Our vacuum pump rolls under a process tool on a steel carrier plate. The tool's frame finds the plate by a round stud, 16 mm in diameter and standing 26 mm above the plate's top. Its place is 209 mm from the pump's axis, at -62 mm along the frame.

The plate is 10 mm thick and may be drilled there. Its underside can be reached, with 52 mm down to the floor.

Four bolts through other holes fix the plate to the frame, so the stud only guides. Allow for a push of 300 N sideways at its tip while someone steers the 110 kg pump into place. It will be rubbed by the frame at each fitting, in a clean room where flaking paint or rust is unwelcome. We build 500 pumps a year with one stud each.

Diameter and height belong to the tool's frame, so the stud is a plain 16 × 26 mm cylinder. A 1.5 mm chamfer round the top leads it in when the pump arrives slightly off line.

It stands flat on the plate and is held by an M8 screw from below, which leaves the sides and top smooth. The thread is 13 mm deep: a 20 mm screw passes the 10 mm plate and engages 10 mm, with room left before the thread ends.

A push of 300 N at the tip gives 300 × 26 = 7,800 N·mm. The stud would tip about its lower edge, 7.7 mm from the screw's axis, so the screw must hold about 1 kN, a small load for M8.

Stainless steel 304 needs no coating that the frame could rub off. The stud is turned and tapped from bar.

CAD program (build123d, mm):

```python
"""Stud."""

from math import radians, tan
from build123d import *

STUD_R = 8
STUD_H = 26
UP = (0, 0, 1)


def plain(places, along, d, depth, **more):
    return dict(holes=places, along=along, d=d, depth=depth, **more)


def tapped(places, along, size, length, depth=None, pitch=None, **more):
    pitch = pitch or {3: 0.5, 4: 0.7, 5: 0.8, 6: 1, 8: 1.25, 10: 1.5, 12: 1.75}[size]
    return plain(places, along, round(size - pitch, 1), depth or length + 3 * pitch,
                 tap=size, tap_depth=length, pitch=pitch, **more)


def section(points):
    """Half section about z. A point is (r, z), (r, z, chamfer) or (r, z, 0, radius)."""
    with BuildSketch() as sketch:
        Polygon(*[p[:2] for p in points], align=None)
        for r, z, *size in points:
            if any(size):
                corner = sketch.vertices().sort_by_distance((r, z))[0]
                (chamfer if size[0] else fillet)(corner, size[-1])
    return Plane.XZ * sketch.sketch


def drill(*patterns):
    """Cuts hole patterns into the part being built; threads stand at their major diameter."""
    for h in patterns:
        r, depth = h["d"] / 2, h["depth"]
        mouth, start = h.get("tap", h["d"]) / 2, h.get("counterbore", (0, 0))
        shape = [(0, 0), (start[0] / 2, 0), (start[0] / 2, start[1])] if start[0] else [(0, 0)]
        shape += [(mouth, start[1])]
        if h.get("tap_depth", depth) < depth:
            shape += [(mouth, h["tap_depth"]), (r, h["tap_depth"]), (r, depth)]
        else:
            shape += [(mouth, depth)]
        hole = revolve(section(shape + [(0, depth + r / tan(radians(59)))]), Axis.Z, mode=Mode.PRIVATE)
        with Locations(*[Plane(p, z_dir=h["along"]) for p in h["holes"]]):
            add(hole, mode=Mode.SUBTRACT)


def turned(profile, *patterns):
    with BuildPart() as piece:
        revolve(section(profile), Axis.Z)
        drill(*patterns)
    return piece.part


STUD_TAP = tapped([(0, 0, 0)], UP, 8, 13)
STUD = [(0, 0), (STUD_R, 0, 0.3), (STUD_R, STUD_H, 1.5), (0, STUD_H)]

result = turned(STUD, STUD_TAP)
```
